On a lift table, a hand lever pulls a rod upward, and the rod has to turn a horizontal shaft that opens the lowering valve. Design the arm between rod and shaft.
- The shaft is 10 mm in diameter. It is pushed through a plate first, so the arm goes on its end afterwards.
- The rod ends in a journal for an 8 mm hole, parallel to the shaft, with 10.3 mm between its shoulder and its clip.
- The rod rises 12.5 mm, which must turn the shaft by 15 to 20 degrees.
- Working pull is about 80 N; someone may tug with 200 N.
- The arm mustn't slip on the shaft, as that would upset the valve's setting.
- Indoors, sometimes damp. 2,000 pieces a year.

The rod's rise and the wanted angle settle the arm's length. At 42 mm between centres, 12.5 mm turns the shaft by 17 degrees, in the middle of the range.

I cut it from 25 x 10 mm bright drawn flat bar in S355, which leaves the journal 0.3 mm of end play under its clip. Hot-rolled plate can be more than 10.3 mm thick, and then the clip wouldn't go on. The ends are rounded at 11 mm round the shaft and 9 mm round the journal. The holes are drilled in a jig, 10.1 and 8 mm, and the piece is zinc plated.

A clamping screw could slip, so a 4 mm hole runs across the shaft end for a spring pin through arm and shaft. It can be driven in once the arm is in place. A 200 N tug makes 8.4 Nm, or 840 N across the pin, which it carries easily.

CAD program (CadQuery, mm):

```python
"""Crank."""

import cadquery as cq
from math import acos, cos, sin

SHAFT_D = 10
CRANK_T = 10
CRANK_R = 11
CRANK_END_R = 9
CRANK_PIN_D = 4
CRANK_L = 42
CRANK_BORE = SHAFT_D + 0.1
TRUNNION_D = 8

# Direction from each centre to where the straight edges touch its circle
normal = acos((CRANK_R - CRANK_END_R) / CRANK_L)
nx, ny = cos(normal), sin(normal)

crank = (
    cq.Workplane("XY")
    .moveTo(CRANK_R * nx, -CRANK_R * ny)
    .lineTo(CRANK_L + CRANK_END_R * nx, -CRANK_END_R * ny)
    .threePointArc(
        (CRANK_L + CRANK_END_R, 0),
        (CRANK_L + CRANK_END_R * nx, CRANK_END_R * ny),
    )
    .lineTo(CRANK_R * nx, CRANK_R * ny)
    .threePointArc((-CRANK_R, 0), (CRANK_R * nx, -CRANK_R * ny))
    .close()
    .moveTo(0, 0)
    .circle(CRANK_BORE / 2)
    .moveTo(CRANK_L, 0)
    .circle(TRUNNION_D / 2)
    .extrude(CRANK_T / 2, both=True)
)

pin_hole = cq.Workplane("XZ").circle(CRANK_PIN_D / 2).extrude(2 * CRANK_R, both=True)

result = crank.cut(pin_hole)
```
